The plate clamp's tension spring hangs below the dispenser's deck, between the moving lever and the deck itself. Both ends need an anchor; one design should serve both, 600 a year.

Heights are from the lever's underside.
- Spring: 0.7 mm wire with hooks, axis 9 mm below. It pulls 8 N at rest and 11 N with the clamp open.
- Lever end: the lever is 3 mm thick with a 3 mm H7 hole. Below it the deck is 4.4 mm thick, with an arc slot 5.2 mm wide. The anchor travels in this slot, and its 3.95 mm diameter there meets the slot's ends to stop the lever. It must also keep the lever from lifting.
- Deck end: a 3 mm H7 hole above the datum, and a 4.5 mm counterbore below it, 4.4 deep.
- Free height below: 14 mm.

Drips of ethanol and bleach reach it.

Both ends offer a 3 mm H7 hole above the datum and 4.4 mm of deck below it, so one stepped pin fits both. Because of the drips it is turned from stainless 316. Stainless 303 turns more easily, but its sulphur lets bleach pit it, above all in the groove under the hook. 316 holds out much longer, though bleach that dries on it can still pit it in time.

From the top, a 3.02 mm seat presses 3 mm deep. The 3.95 mm journal is 4.7 long: it runs in the arc slot at one end and stands in the counterbore at the other, where its shoulder sets the depth. The 8 mm collar clears the deck by 0.3 and keeps the lever down.

Below the collar, a groove 1.6 mm wide is centred 9 mm under the lever, level with the spring's axis, and takes the 0.7 wire with room to swivel. The 3 mm tail keeps the hook from dropping off.

The groove leaves a 1.6 mm neck. With 11 N at its far edge the stress is 11 x 1.6 / 0.40 = 44 MPa. The whole pin ends 11.8 mm down, inside the 14 allowed. Groove and tail are plunged behind the collar, with a sharp tool and a steady feed, since 316 hardens where a tool rubs.

The model, in OpenSCAD:

```openscad
// Spring anchor of stainless 316, tail down: z = 0 is the tail's end, and the lever's underside is at z = 11.8.

$fn = 96;

TIGHT = 0.02;  // press fit of turned pins in H7 seats, for a diameter of 3
LEVER_T = 3;
JOURNAL = [3.95, 4.7];  // stands in the deck's slot or counterbore; the collar below it keeps the lever down
LEVER_PIN = [[8, 1], JOURNAL, [3 + TIGHT, LEVER_T]];
ANCHOR = concat([[3, 2], [1.6, 1.6], [3, 2.5]], LEVER_PIN);  // the spring's hook lies in the groove
TURN_CHAMFER = 0.3;

// Height at which step i begins
function level(steps, i) = i == 0 ? 0 : level(steps, i - 1) + steps[i - 1][1];

// Turned pin of [diameter, length] steps from the bottom up, with both ends chamfered
module pin(steps) {
    last = len(steps) - 1;
    top = level(steps, last + 1);

    rotate_extrude()
        polygon([
            [0, 0],
            [steps[0][0] / 2 - TURN_CHAMFER, 0],
            for (i = [0 : last], end = [0, 1])
                [
                    steps[i][0] / 2,
                    level(steps, i + end)
                        + (i == 0 && end == 0 ? TURN_CHAMFER : 0)
                        - (i == last && end == 1 ? TURN_CHAMFER : 0)
                ],
            [steps[last][0] / 2 - TURN_CHAMFER, top],
            [0, top]
        ]);
}

pin(ANCHOR);
```
